Each of a router's three ball screws is turned by a stepper through a coupling. Design what holds the motor off the plate and in line with the screw. All three are alike: 4,500 a year.

Distances are from the plate's face, along the screw. The plate has four M5 threads on a 47.14 mm square. A round bearing cap, 38.17 mm in diameter and concentric with the screw, stands 3.5 mm proud. The screw's end stands 11 mm proud. The coupling is 19 mm in diameter and runs from 5 to 25 mm; its set screws, at 8.2 and 21.8 mm, face one side and must be reached with a key when all is mounted.

The motor is 56.4 mm square, with a 38.1 mm pilot 1.6 high, 5.1 mm holes on the same square and a shaft 18 mm long. It weighs 0.47 kg and gives 0.4 N m. The two shaft ends must not touch.

Length first: 11 mm of screw, 18 mm of shaft and 1 mm between them make 30 mm.

The form is a square tube, so it is extruded in 6063-T6 and anodised black. The four 5.5 mm screw holes come out of the die, which saves drilling 18,000 deep holes a year. Long M5 screws pass through motor and spacer into the plate. At 57 mm square the spacer just covers the motor.

Alignment comes from one bore, 38.2 mm right through. It fits over the bearing cap with 0.03 mm of play and takes the motor's pilot at the other end, so the screws only clamp. The extrusion leaves 1.25 mm a side for boring, and the ends are faced.

A slot 12 mm wide opens one wall from the plate's face to 26 mm, which reaches both set screws. It is open at one end, so a cutter can run straight in. The other three walls stay whole and carry the light load.

CAD program (CadQuery, mm):

```python
"""Motor spacer. The plate's face is z = 0, and the brief's distances run toward -z, to the motor at z = -30."""

import cadquery as cq

M5_CLEAR = 5.5
LEAD_IN = 0.5
MOTOR_PITCH = 47.14
SPACER_S, SPACER_L, SPACER_BORE, WINDOW_W, WINDOW_L = 57, 30, 38.2, 12, 26

spacer = (
    cq.Workplane("XY")
    .rect(SPACER_S, SPACER_S)
    .extrude(-SPACER_L)
    .edges("|Z")
    .fillet(2.5)
    .faces(">Z")
    .workplane(origin=(0, 0, 0))
    .hole(SPACER_BORE)  # NEMA 23 pilot
    .rarray(MOTOR_PITCH, MOTOR_PITCH, 2, 2)
    .hole(M5_CLEAR)
    .edges(cq.selectors.RadiusNthSelector(-1))
    .chamfer(LEAD_IN)
)

# window for the coupling's key
window = cq.Workplane("YZ").slot2D(2 * WINDOW_L, WINDOW_W, 90).extrude(SPACER_S)

result = spacer.cut(window)
```
